- The six keys of a mower's control console; it also keeps water out of their holes.
- Datum: top face of the keypad board, z 0, and the middle of the key field; x across, y along, in mm.
- Switches: 5 high, at x ±12, y −20, 0 and 20.
- Console: its underside lies at z 7.2 and its outside at z 10, with an 11.6 mm hole over each switch. A fence under it leaves 46.3 × 64.3.
- The board is screwed up against the console's bosses, close to the fence, so the 7.2 gap is held.
- An LED on the board lights the keys from below.
- Pressed by wet or gloved fingers; rain, hosing, sun and frost.
- 5,000 mowers a year, one in each.

One piece has to be seal, spring and light guide. Silicone does all three: it is translucent and stays soft in frost. It is pressed in a mould as a single mat, 46 × 64 mm.

The rim is 2.6 mm wide and 8.2 mm high. In the 7.2 mm gap it is squeezed by 1 mm, or 12%, all round. This seals the key holes without glue.

Inside the rim a 1 mm web carries the keys and lets each go down by itself. With the rim squeezed it lies 0.2 mm under the console, so it isn't pinched. The keys are 11 mm across, with 0.3 mm of air round them in their holes, and stand 1.5 mm proud so that a glove finds them. A 5 mm pip under each ends 0.5 mm above its switch.

These heights hold once the rim is squeezed, for the web sinks with it and takes the keys along. Moulded at these same heights, the web's middle would sit 6.5 mm up the 8.2 mm rim and sink by 6.5 / 8.2 × 1 = 0.8 mm. The keys would then stand only 0.7 mm proud, and each pip would come 0.3 mm too low and could hold its switch pressed. So in the free mat web, keys and pips lie 0.9 mm higher. From there they sink by 7.4 / 8.2 × 1 = 0.9 mm, to the heights given above.

CAD program (build123d, mm):

```python
"""Keymat, drawn free. Its rim is squeezed between the console and the keypad board; each key stands over a switch.
Drawn where it lies in the mower: the brief's datum is at (0, -105, 286)."""

import math
from build123d import *

SIDES = (1, -1)
DRAFT = 1
CONSOLE_TOP = 296
CONSOLE_WALL = 2.8
KEYPAD_Y = -105
KEYPAD_Z = 286
KEYS, KEY_D, KEY_SWITCH_H = [(12, -20), (12, 0), (12, 20)], 11, 5
KEY_SINK = 0.9  # web, keys and pips go down so far when the rim is squeezed, and are drawn so much higher


def lean(height, degrees=DRAFT):
    return abs(height) * math.tan(math.radians(degrees))


def both(points):
    """The places on the left and their mirror images."""
    return [(s * p[0], *p[1:]) for p in points for s in SIDES]


def oblong(x0, x1, y0, y1, r=0):
    return [(x0, y0, r), (x1, y0, r), (x1, y1, r), (x0, y1, r)]


def outline(corners, grow=0.0, z=0.0):
    """A closed wire through corners (x, y, radius), moved outward by grow."""
    spots = [Vector(c[0], c[1], z) for c in corners]
    hand = math.copysign(1, sum(a.cross(b).Z for a, b in zip(spots, spots[1:] + spots[:1])))
    runs = []
    for k, spot in enumerate(spots):
        before, after = (spot - spots[k - 1]).normalized(), (spots[(k + 1) % len(spots)] - spot).normalized()
        turn = math.atan2(before.cross(after).Z, before.dot(after))
        spot += Vector(before.Y + after.Y, -before.X - after.X) * (hand * grow / (1 + before.dot(after)))
        radius = corners[k][2] if len(corners[k]) > 2 else 0
        if radius:
            radius = max(radius + grow * hand * math.copysign(1, turn), 0.3)
            back = radius * math.tan(abs(turn) / 2)
            runs.append([spot - before * back, spot + (after - before).normalized() * (radius / math.cos(turn / 2) - radius), spot + after * back])
        else:
            runs.append([spot])
    edges = []
    for run, following in zip(runs, runs[1:] + runs[:1]):
        edges += [Edge.make_three_point_arc(*run)] if len(run) > 1 else []
        edges += [Edge.make_line(run[-1], following[0])] if (run[-1] - following[0]).length > 1e-6 else []
    return Wire(edges)


def tapered(corners, *levels, on=Plane.XY):
    """A solid through that outline at levels (height, grow)."""
    return Solid.make_loft([on * outline(corners, grow, z) for z, grow in levels], ruled=True)


def drafted(corners, root, tip, grow=0.0, degrees=DRAFT, on=Plane.XY):
    """The outline at height root, narrowing toward height tip."""
    return tapered(corners, (root, grow), (tip, grow - lean(tip - root, degrees)), on=on)


def turned(profile, x=0.0, y=0.0, on=Plane.XY):
    """A solid of revolution about z through (x, y); profile: corners (radius, z, rounding)."""
    return (on.location * Pos(x, y)) * Solid.revolve(Face(Plane.XZ * outline(profile)), 360, Axis.Z)


def centred(wide, high, r=0, x=0.0, y=0.0):
    return oblong(x - wide / 2, x + wide / 2, y - high / 2, y + high / 2, r)


CEILING = CONSOLE_TOP - CONSOLE_WALL
KEY_PLACES = [(x, KEYPAD_Y + y) for x, y in both(KEYS)]
KEYMAT_EDGE = centred(46, 64, 5, 0, KEYPAD_Y)

edge, web, pip = KEYMAT_EDGE, CEILING - 1.2 + KEY_SINK, KEYPAD_Z + KEY_SWITCH_H + 0.5 + KEY_SINK
top = CONSOLE_TOP + 1.5 + KEY_SINK
with BuildPart() as mat:
    add(drafted(edge, KEYPAD_Z, CEILING + 1))
    add([drafted(edge, KEYPAD_Z - 1, web, -2.6), drafted(edge, CEILING + 2, CEILING - 0.2 + KEY_SINK, -2.6)], mode=Mode.SUBTRACT)
    add([turned([(0, pip), (2.5, pip), (2.5, web + 0.1), (KEY_D / 2, web + 0.1), (KEY_D / 2 - 0.2, top, 1), (0, top)], x, y) for x, y in KEY_PLACES])

result = mat.part
```
